- Holds a heating plate up against the bottom of a vacuum pump's boiler, and shields the hot end.
- Datum: the heater's underside, on the pump's axis.
- The heater is 120 mm across and 18 mm thick, with a 17 mm bore, and weighs 0.6 kg.
- An M8 × 16 screw with a 13 mm head enters from below. Its thread begins 6 mm above the datum.
- The boiler above is 139.7 mm in diameter. Its oil stands from 26 to 38 mm above the datum.
- A switch block on the boiler's side begins 44.7 mm above the datum.
- The heater's two leads leave to the rear, 13 mm above the datum, through a grommet that needs a 12 mm hole.
- The heater reaches 250 °C.
- Production: 100 a year.

At 250 °C paint and plastics are out, and a thin stainless cup loses little heat along its wall. I use 304 of 0.91 mm.

The cup is 147.7 mm across outside, which leaves 3 mm of still air round the boiler. It is 42 mm high, so its rim stands 41 mm above the datum: higher than the oil, and just below the switch block. A sloping corner joins floor and wall.

The floor has a 9 mm hole for the screw and carries the heater. The screw's head is narrower than the heater's bore, so the floor spans 2 mm between them. It gives like a spring there, and the screw must only be tightened gently. The leads leave through a 12 mm hole in the wall.

Spinning over a plain former suits a round cup at 100 a year. It needs no press tool and leaves no seam. The holes are drilled afterwards.

The model, in FreeCAD:

```python
"""Heater cover. Its origin is the underside of its floor, 0.91 mm below the datum."""

import math

import FreeCAD as App
import Part
from FreeCAD import Vector

X, Y, Z = Vector(1, 0, 0), Vector(0, 1, 0), Vector(0, 0, 1)
CLEAR = {2: 2.4, 3: 3.4, 4: 4.5, 5: 5.5, 6: 6.6, 8: 9, 10: 11}
BODY_D = 139.7
COVER_T = 0.91
COVER_R = BODY_D / 2 + 4
LEAD_HOLE = 12
LEAD_Z = 14

COVER_LINE = [(CLEAR[8] / 2, 0), (BODY_D / 2, 0), (COVER_R, 4), (COVER_R, 42)]

# Both bends turn 45 degrees, to an inside radius of one thickness
hole, foot, shoulder, rim = [Vector(r, 0, z) for r, z in COVER_LINE]
bend_r = 2 * COVER_T
setback = bend_r * math.tan(math.radians(22.5))
foot_centre = foot + Vector(-setback, 0, bend_r)
shoulder_centre = shoulder + Vector(-bend_r, 0, setback)


def bend(centre, r, start):
    """A 45 degree arc in the XZ plane, from the angle start."""
    angles = [math.radians(start + a) for a in (0, 22.5, 45)]
    return Part.Arc(*[centre + Vector(r * math.cos(a), 0, r * math.sin(a)) for a in angles]).toShape()


def sheet_side(r):
    """One side of the sheet, from the hole to the rim, with bends of radius r."""
    depth = bend_r - r
    first = bend(foot_centre, r, -90)
    second = bend(shoulder_centre, r, -45)
    return [
        Part.makeLine(hole + Z * depth, first.Vertexes[0].Point),
        first,
        Part.makeLine(first.Vertexes[-1].Point, second.Vertexes[0].Point),
        second,
        Part.makeLine(second.Vertexes[-1].Point, rim - X * depth),
    ]


edges = sheet_side(bend_r)
edges.append(Part.makeLine(rim, rim - X * COVER_T))
edges += reversed(sheet_side(bend_r - COVER_T))
edges.append(Part.makeLine(hole + Z * COVER_T, hole))
section = Part.Face(Part.Wire(edges))

cover = section.revolve(Vector(0, 0, 0), Z, 360)
lead_hole = Part.makeCylinder(LEAD_HOLE / 2, BODY_D, Vector(0, 0, LEAD_Z), Y)

result = cover.cut(lead_hole)
Part.show(result)
```
